The front of a scooter's saddle has a hole through it for carrying. This piece covers the top there, ahead of the cushion. x is forward from the wheel axis, z up from the floor; mm.
- Saddle shell below: wall 2.8; its rim lies on z = 739 − 0.055x, with half widths 58 at x 55, 42 at x 82, 34 at x 115 and 23 at x 143, and ends at x 155.
- Cushion behind: in side view its edge runs from x 57, z 713 to x 82, z 762. Its top is at z 754, and the surfaces must run on smoothly.
- Carrying hole: 48 × 32 at the rim, x 92 to 140
- Hands, sun, rain and falls; the shell below carries the lifting load
- 10,000 a year

The cap is seen and touched, and carries little, so it is a thin moulding. ASA keeps its colour in the sun without paint.

The skin starts on the shell's rim, rises steeply and then flattens toward the cushion's top, so the saddle reads as one body. The back is cut along the cushion's edge. Walls are about 2.2 mm (1.7 at the tip), a little less than the shell's 2.8, so the cap's edge stands wholly on the rim for the glue.

Round the carrying hole a collar of the same thickness runs down to the shell's own wall. Fingers thus meet a closed passage. Its upper edge, where it breaks through the skin, is rounded by 1.5 mm all round: left sharp, at the front to about 70°, it would dig into a hand that lifts the scooter. The hole widens upward by 3°, which frees it from the mould. The corner between collar and skin is coved inside by 1.1 mm, because a sharp one would crack in a fall.

It is gated at the tip, where the mark is small.

The model, in FreeCAD:

```python
"""Nose cap."""

import math
import FreeCAD as App
import Part
from FreeCAD import Vector

RIM = [(-174, 0), (-170, 35), (-155, 64), (-125, 84), (-85, 90), (-30, 83), (20, 71), (55, 58), (82, 42), (115, 34), (143, 23), (155, 0)]
CROWN = [(-140, 0), (-137, 24), (-127, 43), (-107, 56), (-80, 60), (-40, 55), (-5, 47), (15, 39), (32, 30), (46, 22), (57, 13), (62, 0)]
RIM_PLANE = (739, -0.055)
CROWN_PLANE = (754, 0)
CUSHION_LINE = [(-190, 729), (-90, 726), (15, 709), (57, 713), (82, 762)]  # x, z
HANDLE = (92, 140, 16)  # from x, to x and half width at the shell's rim
NOSE_T = 2.2
MOUTH_R = 1.5  # radius of the carrying hole's upper edge, where fingers bear


def oblong(x0, x1, y0, y1, r, z):
    """A level rectangle with rounded corners."""
    corners = [(x1 - r, y1 - r, 0), (x0 + r, y1 - r, 90), (x0 + r, y0 + r, 180), (x1 - r, y0 + r, 270)]
    arcs = [Part.makeCircle(r, Vector(x, y, z), Vector(0, 0, 1), a, a + 90) for x, y, a in corners]
    edges = []
    for arc, after in zip(arcs, arcs[1:] + arcs[:1]):
        edges += [arc, Part.makeLine(arc.Vertexes[-1].Point, after.Vertexes[0].Point)]
    return Part.Wire(edges)


def block(x0, x1, y0, y1, root, tip, r, draft):
    """An upright pad, rib or pocket that has these sizes at its root and narrows toward its tip."""
    d = abs(tip - root) * math.tan(math.radians(draft))
    return Part.makeLoft([oblong(x0, x1, y0, y1, r, root), oblong(x0 + d, x1 - d, y0 + d, y1 - d, r - d, tip)], True, True)


def coved(room, wall, radius):
    """A moulding's room less a wall that stands in it, with their upper corner rounded."""
    rest = room.cut(wall).Solids[0]

    def on_roof(p):
        return p.X > HANDLE[0] - 10 and p.Z > RIM_PLANE[0] + RIM_PLANE[1] * p.X + 1

    return rest.makeFillet(radius, [e for e in rest.Edges if all(on_roof(v) for v in e.Vertexes)])


def mix(a, b, k):
    return [tuple(u + (v - u) * k for u, v in zip(p, q)) for p, q in zip(a, b)]


def inward(points, by):
    """Half an outline, which runs clockwise from its line of symmetry, moved in."""
    out = []
    for k, p in enumerate(points):
        a, b = points[max(k - 1, 0)], points[min(k + 1, len(points) - 1)]
        way = Vector(b[1] - a[1], a[0] - b[0], 0).normalize()
        out.append(tuple(u and u + w * by for u, w in zip(p, (way.x, way.y))))
    return out


def spline(points, start, end):
    """A cubic spline that passes the points at parameters 0, 1, 2... and has these derivatives at its ends."""
    n = len(points)
    slopes = [start] + [Vector(0, 0, 0) for _ in range(n - 2)] + [end]
    for _ in range(50):  # converges to an even curvature across every point
        for k in range(1, n - 1):
            slopes[k] = ((points[k + 1] - points[k - 1]) * 3 - slopes[k - 1] - slopes[k + 1]) * 0.25
    poles = [points[0], points[0] + start * (1 / 3)]
    poles += [points[k] * 2 - points[k + 1] + (slopes[k] * 2 + slopes[k + 1]) * (1 / 3) for k in range(1, n - 1)]
    poles += [points[-1] - end * (1 / 3), points[-1]]
    curve = Part.BSplineCurve()
    curve.buildFromPolesMultsKnots(poles, [4] + [1] * (n - 2) + [4], [float(k) for k in range(n)], False, 3)
    return curve.toShape()


def saddle_section(points, plane, inset, lift):
    half = inward(points, inset)
    sides = [
        spline(
            [Vector(x, s * y, plane[0] + plane[1] * x + lift) for x, y in half],
            Vector(0, s * half[1][1], 0),
            Vector(0, -s * half[-2][1], 0),
        )
        for s in (1, -1)
    ]
    return Part.Wire(sides)


def dome(inset=0, drop=0):
    """The saddle above its widest line."""
    steps = ((0, 0), (0.07, 0.33), (0.25, 0.64), (0.57, 0.88), (1, 1))
    sections = [saddle_section(mix(RIM, CROWN, inside), mix([RIM_PLANE], [CROWN_PLANE], up)[0], inset, -drop * up) for inside, up in steps]
    return Part.makeLoft(sections, True, False, False, 8)


def cushion_side():
    """All that lies above and behind the cushion's edge."""
    points = [*CUSHION_LINE, (CUSHION_LINE[-1][0], 800), (CUSHION_LINE[0][0], 800), CUSHION_LINE[0]]
    return Part.Face(Part.makePolygon([Vector(x, -150, z) for x, z in points])).extrude(Vector(0, 300, 0))


def handle_mouth(grow=0):
    x0, x1, w = HANDLE
    return block(x0 - grow - 1.5, x1 + grow + 1.5, -w - grow - 1.5, w + grow + 1.5, 760, 725, w + grow + 0.5, 3)


cap = coved(dome(), handle_mouth(), MOUTH_R)  # the outside, with the hole and its rounded upper edge
cap = cap.cut(coved(dome(NOSE_T, 2), handle_mouth(NOSE_T), NOSE_T / 2))
cap = cap.cut(cushion_side())

result = cap
Part.show(result)
```
